Sheet caps close the ends of a conveyor's two hollow rails. Each cap needs something to screw into at its top and at its bottom; that is this part.

- The rail is a folded 2 mm channel, 107 x 50 mm outside and 46 mm wide inside, with 4 mm inside radii at its corners.
- A cap has four 3.4 mm holes for M3 screws, 16 mm to each side of the rail's middle and 46.5 mm above and below it. This part serves one pair.
- The cap lies flat on the rail's end, so nothing may stand out beyond that.
- Inside the rail, other nuts begin 5.5 mm from its end.
- The screws only hold the cap, of up to 130 g. At one end of the conveyor, the belt's tensioning bolts press the caps onto the rails.
- 2,400 are needed a year, for dry indoor use.

I weld a small upright plate against the rail's flange, flush with its end. It is 42 mm wide, 12 mm high and 3 mm thick, so it ends 2.5 mm before the nearest nut. Three millimetres also give an M3 thread six turns, plenty for a light cap.

The plate has 2 mm of room on each side in the 46 mm channel. Its corners must be rounded: a square one would strike the rail's 4 mm inside radius before the top edge met the flange. A 3 mm radius clears it.

The two holes are 32 mm apart and 5 mm below the top edge. An M3 screw has only 0.2 mm of play each way in the cap's hole, less than a hand-placed weld can promise. So the lug is laser cut without holes, welded in, then drilled and tapped from a jig on the rail's end. S235 suits both steps.

The model, in CadQuery:

```python
"""Cap lug. Welded under a rail's flange, tapped M3 for the cap. Origin: between the holes"""

import cadquery as cq

SIDES = (-1, 1)
STOUT = 2
PLATE = 3
RAIL_H = 107
RAIL_W = 50
CAP_SCREW_Y, CAP_SCREW_Z, LUG_H = 16, 46.5, 12

top = RAIL_H / 2 - STOUT - CAP_SCREW_Z
lug = (
    cq.Workplane("XY", origin=(0, top - LUG_H / 2, 0))
    .box(RAIL_W - 4 * STOUT, LUG_H, PLATE, centered=(True, True, False))
    .edges("|Z")
    .fillet(PLATE)
    .faces(">Z")
    .workplane(origin=(0, 0, 0))
    .pushPoints([(s * CAP_SCREW_Y, 0) for s in SIDES])
    .hole(3)
)

result = lug
```
